The rear wheel of our beach wheelchair has a soft one-piece tyre that can't be stretched over a rim, so its hub comes in two parts that meet at the wheel's middle plane. Design one of them. Four go on each chair, 8,000 a year.

From that plane: the tyre's bore is 104 mm across, widening by 1° outward, its side faces lie at 69 mm, and the corners between them are rounded to a 6 mm radius. A 12 x 28 x 8 bearing has its outer face at 72. A 17 mm distance tube runs between the two bearings' inner rings, and the axle nut shortens it by up to 0.3 mm in all. The bearings must not be loaded sideways by that.

The wheel carries up to 570 N, in salt water and on hot sand.

At 8,000 a year an injection mould pays, and it pays best if both parts are the same, so this half fits its own twin. It is glass-filled polypropylene, which salt doesn't touch and which stays stiff enough when hot to hold a bearing.

The barrel is 102.8 across, and a flange 124 across laps the tyre by 10. Walls are mostly 3 mm, though the barrel thins to 2.2 at the middle plane, and they are stiffened by ribs 1.9 to 3 mm thick instead of thick lumps. Tongues on the inner ribs centre the other half.

Three M5 screws on a 24 mm radius pull the halves together. Their posts meet at the middle plane, so the clamping goes through the posts and doesn't bend the web. Wells 13.5 wide admit an 8 mm socket.

The bearing's seat is bored after moulding, 0.09 tight. Its shoulder lies 0.3 behind the bearing, which gives the shortened tube room.

CAD program (FreeCAD, mm):

```python
"""Rear hub."""

from math import cos, radians, sin, tan

import FreeCAD as App
import Part
from FreeCAD import Vector

HOLE5 = 5.3
DRAFT, TIGHT = 1, 0.045  # TIGHT: how much the hubs are stretched, on the radius, by their bearings
B6001 = (12, 17.1, 28, 8)
REAR = dict(r=155, width=164, crown=125, shoulder=43, hub=62, tower=35, bolts=24, valve=92, half=72, dish=24, well=16, rim=6, ribs=6, bearing=B6001)
BEAD = 10
BEAD_R = 6
BEAD_PLAY = 0.6
HUB_WALL, HUB_RIB, HUB_BOLTS, WELL, BOSS_R, POST_R = 3, 1.8, 3, 13.5, 9, 6  # a well takes an 8 mm socket
LIP = 1.5
SEAT_FLOAT = 0.3  # wheel bearings are pressed in until they meet the distance tube, clear of their shoulders, so that the axle's nut doesn't load the balls

O, Z = Vector(0, 0, 0), Vector(0, 0, 1)


def outline(*corners):
    """An open line in the XZ plane, through its (radius, z) corners."""
    return Part.makePolygon([Vector(r, 0, z) for r, z in corners])


def turned(*corners):
    """A round piece about z, from its (radius, z) corners."""
    return Part.Face(outline(*corners, corners[0])).revolve(O, Z, 360)


def bearing_seat(w):
    """Corners of a hub's bearing seat, from its mouth to its shoulder"""
    r, top, cup = w["bearing"][2] / 2 - TIGHT, w["half"], w["half"] - w["bearing"][3] - SEAT_FLOAT
    return [(r + 0.3, top + LIP), (r, top + 0.3), (r, cup), (w["bearing"][2] / 2 - 2.5, cup)]


def guide(w):
    """Radius and top of the hole behind a bearing, which keeps the distance tube in line for the axle"""
    return distance_tube(w)[2][0] + 0.4, w["half"] - w["bearing"][3] - 1


def distance_tube(w):
    """Corners of the tube between a wheel's inner rings. It bears the axle nut's 35 Nm"""
    bore, r, length = w["bearing"][0] / 2 + 0.2, round(w["bearing"][1]) / 2, 2 * (w["half"] - w["bearing"][3])
    return [(bore, 0), (r - 0.3, 0), (r, 0.3), (r, length - 0.3), (r - 0.3, length), (bore, length)]


w = REAR

top, web, bore, lean = w["half"], w["half"] - w["dish"], w["hub"] - BEAD - BEAD_PLAY, tan(radians(DRAFT))
flange, seat, cup, tower = top - HUB_WALL, w["bearing"][2] / 2, top - w["bearing"][3] - HUB_WALL, w["tower"]
under, barrel, floor = web - HUB_WALL, bore + web * lean - HUB_WALL, flange - w["well"]
floor = flange - WELL if w["well"] == WELL else floor

corner = bore + flange * lean
setback = BEAD_R * tan(radians(90 - DRAFT) / 2)  # from the corner to the ends of its fillet
start = Vector(bore, 0, 0)
fillet_start = Vector(corner - setback * sin(radians(DRAFT)), 0, flange - setback * cos(radians(DRAFT)))
halfway = radians(90 - DRAFT) / 2
fillet_middle = Vector(corner + setback - BEAD_R * sin(halfway), 0, flange - BEAD_R + BEAD_R * cos(halfway))
fillet_end = Vector(corner + setback, 0, flange)
rest = outline(
    (corner + setback, flange), (w["hub"], flange),
    (w["hub"], top), (w["hub"] - w["rim"], top), (barrel + w["dish"] * 0.7 * lean, top - w["dish"] / 4 - 1), (barrel, web),
    (tower + w["dish"] * lean, web), (tower, top),
    (tower - HUB_WALL, top), (tower - HUB_WALL, flange), (tower - HUB_WALL + w["dish"] * lean, under),
    (bore - 2.2 - under * lean * 0.6, under), (bore - 2.2, 0), (bore, 0),
)
profile = Part.Wire(
    [
        Part.LineSegment(start, fillet_start).toShape(),
        Part.Arc(fillet_start, fillet_middle, fillet_end).toShape(),
        *rest.Edges,
    ]
)
# the outer part's seam lies in a rib, and the middle's in a boss, which keeps their conical faces whole
outer = Part.Face(profile).revolve(O, Z, 360).rotated(O, Z, 180 / w["ribs"])
middle = turned(
    (tower - HUB_WALL, top), (seat + 2, top), (seat + 1.8, top + LIP),
    *bearing_seat(w), (seat - 2.5, guide(w)[1]), guide(w), (guide(w)[0], cup),
    # the rear tower is wide, and cored from behind
    (seat + 2.8, cup), (seat + 3, flange), (tower - HUB_WALL, flange),
)
hub = outer.fuse(middle).removeSplitter()

length, width, height = barrel - tower + 3, HUB_RIB + w["dish"] * lean, w["dish"] * 3 / 4 - 1
slim = height * tan(radians(DRAFT * 0.6))
rib = Part.makeWedge(
    -length / 2, 0, -width / 2, -width / 2 + slim, -length / 2 + slim,
    length / 2, height, width / 2, width / 2 - slim, length / 2 - slim,
)
rib = rib.rotated(O, Vector(1, 0, 0), 90).translated(Vector((tower + barrel) / 2, 0, web))
hub = hub.fuse([rib.rotated(O, Z, (i + 0.5) * 360 / w["ribs"]) for i in range(w["ribs"])])


def rectangle(x, y, z):
    """Section of a rib inside, at height z."""
    middle = bore - 3.4
    corners = [(-x / 2, -y / 2), (x / 2, -y / 2), (x / 2, y / 2), (-x / 2, y / 2), (-x / 2, -y / 2)]
    return Part.makePolygon([Vector(middle + dx, dy, z) for dx, dy in corners])


for radial, length, taper in ((3, under + 1, -DRAFT * 0.6), (2.2, -4, 2 * DRAFT)):  # ribs inside end in tongues, which centre the other half
    slim = 2 * abs(length) * tan(radians(taper))
    rib = Part.makeLoft([rectangle(radial, 2, 0), rectangle(radial - slim, 2 - slim, length)], True, False)
    hub = hub.fuse([rib.rotated(O, Z, angle) for angle in (30, 150, 270)])

# the bolts' bosses, and posts that meet those of the other half
boss = turned((0, 0), (POST_R - 0.7, 0), (POST_R, floor), (BOSS_R - 0.2, floor), (BOSS_R, flange), (BOSS_R - 0.1, top), (0, top))
hole = turned((0, 0), (HOLE5 / 2 + 0.9, 0), (HOLE5 / 2 + 0.2, floor), (0, floor))
well = turned((0, top - w["well"]), (WELL / 2 - 0.15, top - w["well"]), (WELL / 2, top), (0, top))
shank = turned((0, top - w["well"] - HUB_WALL), (HOLE5 / 2, top - w["well"] - HUB_WALL), (HOLE5 / 2, top), (0, top))


def at_bolts(shape):
    """Copies of a shape, one at each bolt."""
    return [shape.translated(Vector(w["bolts"], 0, 0)).rotated(O, Z, i * 360 / HUB_BOLTS) for i in range(HUB_BOLTS)]


hub = hub.fuse(at_bolts(boss)).removeSplitter()
for tool in (hole, well, shank):
    hub = hub.cut(at_bolts(tool))

result = hub.removeSplitter()
Part.show(result)
```
